A pilot's camera tilts under the blower of a drone, and this bracket carries it with its servo. Datum: a point on the tilt axis; x along the axis, y rearward, z up; mm.

- Above: two round lugs, 13 across, end at z = 17, centred on x = ±26, y = 17. They take screws from below.
- Servo: body from x = -36 to -11, y = -6 to 17, z = ±6. Its flange rests on a face at x = -16, with holes at y = -8.5 and 19.5.
- Camera pod: from x = -9 to 32. It tilts from level to 90 degrees down. Under the roof it sweeps a radius of 13.8, at the camera's rear corners, which stand out of the pod from x = 2.5 to 21.5. Its far end turns on a 3 mm pin.
- The camera's lead leaves the pod's rear at x = 12 and swings upward.

Servo torque is at most 0.18 N·m. Rain, mud spray and rotor wash. Make 50 a year.

The pod needs support at both ends and a free view ahead and below, so the bracket is a roof with two cheeks, open at front and bottom.

The roof is 2.4 mm thick, with its underside at z = 14.6, which leaves 0.8 mm over the corners of the turning camera. Powder printing holds about ±0.3 mm, so under a roof 3 mm thick, with a gap of only 0.2 mm, the camera could rub or jam. Two clearance holes meet the lugs. A slot 10 mm wide, open at the rear, lets the camera's lead swing up through the roof.

The servo's cheek is 5 mm thick, enough for its small thread-forming screws. Its window clears the servo by 0.2 mm. A 2 mm apron in front shields the servo from spray. The other cheek is 5.5 mm thick and holds the pivot pin in a 3.1 mm hole, where it is bonded; its lower rear corner is cut away.

The loads are tiny, so shape and price decide. PA12 printed from powder gives roof, apron, cheeks and window in one piece, without a mould for 50 a year.

CAD program (FreeCAD, mm):

```python
"""Camera bracket. Origin on the tilt axis: a roof, an apron before the servo and two cheeks."""

import FreeCAD as App
import Part
from FreeCAD import Vector

TAPPING_CLEAR = 3.2
SMALL_PILOT = 1.7
CAMERA_LUG_X = 26
CAMERA_LUG_Y = 17
CAMERA_PLATE_Z = (14.6, 17)  # the underside clears the turning camera's corners by 0.8
SERVO_CHEEK_X = (-16, -11)
IDLE_CHEEK_X = (32.5, 38)
SERVO_Y, SERVO_SCREW_Y, LENS_X = (-6, 17), (-8.5, 19.5), 12


def rod(d, start, end):
    """A cylinder between two points."""
    way = Vector(*end) - Vector(*start)
    return Part.makeCylinder(d / 2, way.Length, Vector(*start), way)


def block(x, y, z):
    """A box between two values of x, of y and of z."""
    return Part.makeBox(abs(x[1] - x[0]), abs(y[1] - y[0]), abs(z[1] - z[0]), Vector(min(x), min(y), min(z)))


def both(half):
    return -half, half


def outline(points):
    """A face through these corners."""
    return Part.Face(Part.makePolygon(points + points[:1]))


half = IDLE_CHEEK_X[1]
idle_cheek = outline([
    Vector(IDLE_CHEEK_X[0], y, z)
    for y, z in [(-15, -10), (10, -10), (23, CAMERA_PLATE_Z[0]), (-15, CAMERA_PLATE_Z[0])]
]).extrude(Vector(half - IDLE_CHEEK_X[0], 0, 0))

bracket = block(both(half), (-15, 23), CAMERA_PLATE_Z).multiFuse([
    block((-half, SERVO_CHEEK_X[1]), (-15, -13), (-10, CAMERA_PLATE_Z[0])),
    block(SERVO_CHEEK_X, (-15, 23), (-10, CAMERA_PLATE_Z[0])),
    idle_cheek,
]).removeSplitter()

bracket = bracket.cut(block(SERVO_CHEEK_X, (SERVO_Y[0] - 0.2, SERVO_Y[1] + 0.2), both(6.2)))
for y in SERVO_SCREW_Y:
    bracket = bracket.cut(rod(SMALL_PILOT, (SERVO_CHEEK_X[0], y, 0), (SERVO_CHEEK_X[1], y, 0)))
bracket = bracket.cut(rod(3.1, (IDLE_CHEEK_X[0], 0, 0), (half, 0, 0)))
bracket = bracket.cut(block((LENS_X - 5, LENS_X + 5), (-2, 23), CAMERA_PLATE_Z))  # the camera's lead swings up into it
for x in both(CAMERA_LUG_X):
    bracket = bracket.cut(rod(TAPPING_CLEAR, (x, CAMERA_LUG_Y, CAMERA_PLATE_Z[0]), (x, CAMERA_LUG_Y, CAMERA_PLATE_Z[1])))

result = bracket.removeSplitter()
Part.show(result)
```
